A spraying drone's tank for 10 litres of pesticide or fertiliser, 300 a year. Datum: on its top battery floor, under the centre of the battery plate; x right, y forward, z up, mm.

Four leg brackets hold it by eight M5 bolts, on faces at x ±156, z -29 that look out and 22° up; bolts at y ±42.5, 20 apart up the slope. A battery plate, 168 x 218, needs four M4 at x ±68, y ±102, 2 above the floor for straps. The packs slide out rearward.

The filler neck needs an 84 hole at (0, 207, 11), tilted 15° forward; the outlet a 28 hole facing down at (0, 93, -160).

Other M4 points: pump, 62 x 50 pattern about (106, 9, -96), facing 61° down; radar, x ±30 at y -95, z -128; level sensor, x ±22 at y 189, z -108, facing 43° down; and twelve spares.

Full, with packs and pump, it weighs 16 kg; landings reach 3 g. No fixing may leak.

For 300 a year I mould it rotationally in HDPE, which shrugs off the chemicals and needs only a light mould. The wall is 3 mm, and the corners are rounded so the powder flows and the wall stays even. The sump's have a 6 mm radius: sharp, its foot would let the powder bridge, and the edge where it leaves the belly would come out thin. It is 80 mm wide there, as the belly's flat is 92 and the radius takes about 4 on each side. It holds about 10.9 L by estimate.

The sides lean with the brackets. Panels sunk into them stiffen the flats and leave full pillars at the fixings. A sump leads the last liquid to the outlet. The battery floor is a bay open to the rear, with 2 mm pads under the plate.

Each fixing is a blind pocket with the wall closed round it, into which a brass insert is melted. The load is light: 16 kg at 3 g is 470 N, or 118 N a bolt even if the four on one side take it all.

Shrinkage is the trouble, as sizes scatter by about 0.8 mm plus 0.8%. Pump and sensors can't take that up. Their pockets are moulded 3.5 mm wide and drilled to 5 mm in a jig, which leaves 2.25 mm of wall where hole and pocket share an axis. Over the pump's 80 mm diagonal the scatter is 1.4 mm, so even with the jig centred on the pockets a hole may lie 0.7 mm off, and leaves 1.5 mm. The two openings are cut afterwards as well.

CAD program (FreeCAD, mm):

```python
"""Tank."""

import math
import FreeCAD as App
import Part
from FreeCAD import Vector

LEAD_IN = 0.5
DRILL_POINT = 118
LEG_Y = 60
SPLAY = 22
TRACK = 266
FOAM_D = 48
BRACKET_S = 257
BRACKET_FOOT = 14.5
TANK_BOLTS = [(17.5, s) for s in (-10, 10)]  # beside the leg and along it
TANK_Z, TANK_WALL, TANK_ROUND = 286, 3, 10
BELT_Z, DECK_Z, BELLY_Z = -57, 15, -118  # of the corner balls' centres, like all corners below
BELT_Y, DECK_Y, BELLY_Y, BELLY_X = (-91, 70), (-57, 70), (-122, 166), 46
STERN_BELT, STERN_TOP, CHIN = (69, -152, -77), (64, -147, 0), (46, 234, -45)
NOSE_ROOT, NOSE_SIDE, NOSE_TIP, NOSE_SLOPE = (84, 152), (52, 232), (20, 256), 15
BAY_W, BAY_FRONT, BAY_ROUND = 180, 121, 6
FLANK_PANEL = [(x, s * y, z) for x, y, z in ((165, 14, -32), (142, 16, 45), (200, 16, 0)) for s in (-1, 1)]
QUARTER_PANEL = [(143, -107, -36), (102, -152, -52), (141, -105, 44), (100, -150, 28), (190, -190, 0)]
PANEL_ROUND, PANEL_EDGE = 16, 6
SUMP, SUMP_Y, OUTLET_Y, SUMP_Z, SUMP_D = (42, 106), 62, 93, -160, 52
SUMP_ROUND = 6  # at the sump's foot and at the belly, whose flat is wide enough for it
OUTLET_HOLE = 28
FILLER_HOLE = 84
INSERT_L, INSERT_ROOM = {4: 8, 5: 12}, 1.5  # length by thread, and room under it: inserts are melted into blind moulded pockets, so no fixing pierces the wall
INSERT_PILOT = (3.5, 10.5)  # the pockets for pump and sensors are moulded this narrow and deep, and drilled out in a jig once the tank has shrunk
PLATE_PAD_D, PLATE_PAD_H = 20, 2  # pads lift the battery plate over its straps
BATTERY_SCREWS = [(x, y) for x in (-68, 68) for y in (-102, 102)]
PUMP_Y, PUMP_SCREWS = -12, [(x, y) for x in (-31, 31) for y in (-46, 4)]
RADAR_Y = -95
RADAR_SCREW_X = 30
LEVEL_DOWN = 27
LEVEL_SCREW_X = 22

X, Y, Z = Vector(1, 0, 0), Vector(0, 1, 0), Vector(0, 0, 1)


def tan(degrees):
    return math.tan(math.radians(degrees))


def cos(degrees):
    return math.cos(math.radians(degrees))


def pos(x, y, z=0):
    return App.Placement(Vector(x, y, z), App.Rotation())


def rot(axis, angle):
    return App.Placement(Vector(), App.Rotation(axis, angle))


def chamfered(corners):
    """The points of an outline; a corner with a third number is cut off by that much."""
    points = []
    for before, here, after in zip(corners[-1:] + corners[:-1], corners, corners[1:] + corners[:1]):
        if len(here) == 2:
            points.append(here)
            continue
        for other in (before, after):
            run = math.dist(here[:2], other[:2])
            points.append(tuple(here[i] + (other[i] - here[i]) * here[2] / run for i in (0, 1)))
    return points


def half_section(corners):
    """The face that is revolved about Z, from (radius, length) corners."""
    points = [Vector(r, 0, z) for r, z in chamfered(corners)]
    return Part.Face(Part.makePolygon(points + points[:1]))


def facing(origin, normal):
    return App.Placement(Vector(*origin), App.Rotation(Z, normal))


def convex_polyhedron(corners):
    points = [Vector(*corner) for corner in corners]
    faces, found = [], set()
    for i in range(len(points)):
        for j in range(i):
            for k in range(j):
                normal = (points[j] - points[i]).cross(points[k] - points[i])
                if normal.Length < 1e-6:
                    continue
                normal.normalize()
                heights = [normal.dot(p - points[i]) for p in points]
                if max(heights) > 1e-6 and min(heights) < -1e-6:
                    continue  # the plane runs through the body
                flat = tuple(n for n, height in enumerate(heights) if abs(height) < 1e-6)
                if flat in found:
                    continue
                found.add(flat)
                if max(heights) > 1e-6:
                    normal = normal * -1
                outline = [points[n] for n in flat]
                middle = sum(outline, Vector()) * (1 / len(outline))
                u = outline[0] - middle
                v = normal.cross(u)
                outline.sort(key=lambda p: math.atan2((p - middle).dot(v), (p - middle).dot(u)))
                faces.append(Part.Face(Part.makePolygon(outline + outline[:1])))
    return Part.Solid(Part.Shell(faces))


def rounded_hull(corners, radius):
    return convex_polyhedron(corners).makeOffsetShape(radius, 1e-4)


def rounded_rectangle(width, length, radius, front, z):
    """A wire that is centred in X and ends at front in Y."""
    x, y, back = width / 2 - radius, front - radius, front - length + radius
    centres = [(x, y), (-x, y), (-x, back), (x, back)]
    arcs = [Part.makeCircle(radius, Vector(cx, cy, z), Z, 90 * k, 90 * k + 90) for k, (cx, cy) in enumerate(centres)]
    edges = []
    for arc, following in zip(arcs, arcs[1:] + arcs[:1]):
        edges += [arc, Part.makeLine(arc.valueAt(arc.LastParameter), following.valueAt(following.FirstParameter))]
    edges[1] = edges[1].Curve.toBSpline(*edges[1].ParameterRange).toShape()  # the front wall is a ruled surface, like the corners beside it
    return Part.Wire(edges)


def edges_at(shape, z):
    return [e for e in shape.Edges if abs(e.CenterOfMass.z - z) < 1e-3]


def new_edges(shape, *parts):
    """The edges where the parts of a shape meet, which none of the parts had."""
    old = Part.makeCompound([e for part in parts for e in part.Edges if not e.Degenerated])
    edges = []
    for e in shape.Edges:
        if e.Degenerated:
            continue
        middle = Part.Vertex(e.valueAt((e.FirstParameter + e.LastParameter) / 2))
        if middle.distToShape(old)[0] > 1e-3:
            edges.append(e)
    return edges


LEG_AXIS = rot(Y, -SPLAY)
LEGS = [rot(Z, a) * pos(TRACK, y, FOAM_D / 2) * LEG_AXIS for a in (0, 180) for y in (-LEG_Y, LEG_Y)]  # rear right, front right, front left, rear left
BRACKETS = [leg * pos(0, 0, BRACKET_S) * rot(X, 180 * (k % 2)) for k, leg in enumerate(LEGS)]  # the ears of a pair face each other
TANK = pos(0, 0, TANK_Z)


def flank_x(z):
    """The tank's sides run parallel with the legs."""
    return TRACK - (TANK_Z + z - FOAM_D / 2) * tan(SPLAY) - (BRACKET_FOOT + TANK_ROUND) / cos(SPLAY)


def tank_face(a, b, x_dir):
    """The middle of the flat between two corners, with Z outward."""
    a, b = Vector(*a), Vector(*b)
    middle = (a + b) * 0.5
    normal = (b - a).cross(x_dir)
    normal.normalize()
    normal = normal * math.copysign(1, normal.dot(middle - Vector(0, 0, BELT_Z)))
    return App.Placement(middle + normal * TANK_ROUND, App.Rotation(x_dir, normal.cross(x_dir), normal, "ZXY"))


def nose_z(y):
    return DECK_Z - (y - NOSE_ROOT[1]) * tan(NOSE_SLOPE)


TANK_CORNERS = [STERN_BELT, STERN_TOP, CHIN, *[(x, y, nose_z(y)) for x, y in (NOSE_ROOT, NOSE_SIDE, NOSE_TIP)], *[(flank_x(BELT_Z), y, BELT_Z) for y in BELT_Y],
                *[(flank_x(DECK_Z), y, DECK_Z) for y in DECK_Y], *[(BELLY_X, y, BELLY_Z) for y in BELLY_Y]]
FILLER_FACE = tank_face((0, NOSE_ROOT[1], DECK_Z), (0, NOSE_TIP[1], nose_z(NOSE_TIP[1])), X)
STERN_FACE = tank_face((0, *STERN_BELT[1:]), (0, *STERN_TOP[1:]), X)
TRANSOM_FACE = tank_face((0, *STERN_BELT[1:]), (0, BELLY_Y[0], BELLY_Z), X)
LEVEL_FACE = tank_face((0, *CHIN[1:]), (0, BELLY_Y[1], BELLY_Z), X) * pos(0, LEVEL_DOWN)
RADAR_FACE = pos(0, RADAR_Y, BELLY_Z - TANK_ROUND) * rot(X, 180)
BILGE_FACES = [tank_face((s * BELLY_X, PUMP_Y, BELLY_Z), (s * flank_x(BELT_Z), PUMP_Y, BELT_Z), Y) * rot(Z, -90) for s in (1, -1)]
PUMP_FACE = BILGE_FACES[0] * rot(Z, 180)
BATTERY_BOSSES = [pos(x, y, PLATE_PAD_H) for x, y in BATTERY_SCREWS]
PUMP_BOSSES = [PUMP_FACE * pos(x, y) for x, y in PUMP_SCREWS]
SENSOR_BOSSES = [face * pos(s * x, 0) for face, x in ((RADAR_FACE, RADAR_SCREW_X), (LEVEL_FACE, LEVEL_SCREW_X)) for s in (-1, 1)]
SPARE_BOSSES = [*[BILGE_FACES[1] * pos(x, y) for x, y in ((-45, 2), (-45, 48), (45, -28), (45, 62))], *[STERN_FACE * pos(x, y) for x in (-38, 38) for y in (-28, 17)],
                *[TRANSOM_FACE * pos(x, y) for x in (-38, 38) for y in (-19, 19)]]  # for a second pump and other sensors, on adapter plates with slots: the spacing is not the pump's, and these pockets are not drilled in the jig
DRILLED_BOSSES = PUMP_BOSSES + SENSOR_BOSSES
LARGE_BOSSES = [TANK.inverse() * bracket * facing((-BRACKET_FOOT, y, s), X) for bracket in BRACKETS for y, s in TANK_BOLTS]


def insert_pocket(d):
    """Diameter and depth of the pocket for an insert with that thread."""
    return d + 1, INSERT_L[d] + INSERT_ROOM


def tank_form(inset):
    """The tank as a solid, as it is moulded, inset from its outside."""
    grown = 0.75 * inset  # the bay's walls lean
    bay = Part.makeLoft([
        rounded_rectangle(BAY_W + 2 * grown, 400, 16 + grown, BAY_FRONT + grown - 8, -inset),
        rounded_rectangle(BAY_W + 2 * grown + 16, 424, 24 + grown, BAY_FRONT + grown + 8, 40 - inset),
    ], True, True)
    bay = bay.makeFillet(4 + inset, edges_at(bay, -inset))

    centre = Vector(0, SUMP_Y, BELLY_Z - TANK_ROUND + 4 + inset)
    ellipse = Part.Ellipse(centre + Y * (SUMP[1] - inset / 2), centre - X * (SUMP[0] - inset / 2), centre)
    circle = Part.makeCircle((SUMP_D - inset) / 2, Vector(0, OUTLET_Y, SUMP_Z + inset))
    sump = Part.makeLoft([Part.Wire(ellipse.toShape()), Part.Wire(circle)], True, True)
    sump = sump.makeFillet(SUMP_ROUND - inset, edges_at(sump, SUMP_Z + inset))

    hull = rounded_hull([(s * x, y, z) for x, y, z in TANK_CORNERS for s in (-1, 1)], TANK_ROUND - inset)
    form = hull.cut(bay)
    form = form.makeFillet(BAY_ROUND - inset, new_edges(form, hull, bay))

    panels = [rounded_hull([(s * x, y, z) for x, y, z in panel], PANEL_ROUND + inset) for panel in (FLANK_PANEL, QUARTER_PANEL) for s in (-1, 1)]
    before = form
    form = before.cut(panels)
    form = form.makeFillet(PANEL_EDGE - inset, new_edges(form, before, *panels))

    before = form
    form = before.fuse(sump)
    form = form.makeFillet(SUMP_ROUND + inset, new_edges(form, before, sump))

    form = form.fuse([Part.makeCone(PLATE_PAD_D / 2 + PLATE_PAD_H - inset / 3, PLATE_PAD_D / 2 - inset / 3, PLATE_PAD_H, Vector(x, y, -inset))
                      for x, y in BATTERY_SCREWS])
    for (outside, length), places in ((insert_pocket(4), BATTERY_BOSSES + SPARE_BOSSES), (INSERT_PILOT, DRILLED_BOSSES), (insert_pocket(5), LARGE_BOSSES)):  # the wall closes over each pocket
        cup = half_section([(0, 1), (outside / 2 + inset, 1), (outside / 2 + inset, -length - inset, LEAD_IN + 0.45 * inset), (0, -length - inset)]).revolve(Vector(), Z, 360)
        form = form.cut([cup.transformed(place.toMatrix()) for place in places])
    return form


DRILLED_POCKET = (insert_pocket(4)[0], INSERT_L[4] + 0.5)  # the pilot runs on below it, and takes the melt

tank = tank_form(0).cut(tank_form(TANK_WALL))
filler = Part.makeCylinder(FILLER_HOLE / 2, 4 * TANK_WALL, Vector(0, 0, -2 * TANK_WALL))
outlet = Part.makeCylinder(OUTLET_HOLE / 2, 4 * TANK_WALL, Vector(0, OUTLET_Y, SUMP_Z - 2 * TANK_WALL))
tank = tank.cut([filler.transformed(FILLER_FACE.toMatrix()), outlet])
radius, depth = DRILLED_POCKET[0] / 2, DRILLED_POCKET[1]
drill = half_section([(0, 1), (radius, 1), (radius, -depth), (0, -depth - radius / tan(DRILL_POINT / 2))]).revolve(Vector(), Z, 360)  # with the drill's point
tank = tank.cut([drill.transformed(place.toMatrix()) for place in DRILLED_BOSSES])

result = tank
Part.show(result)
```
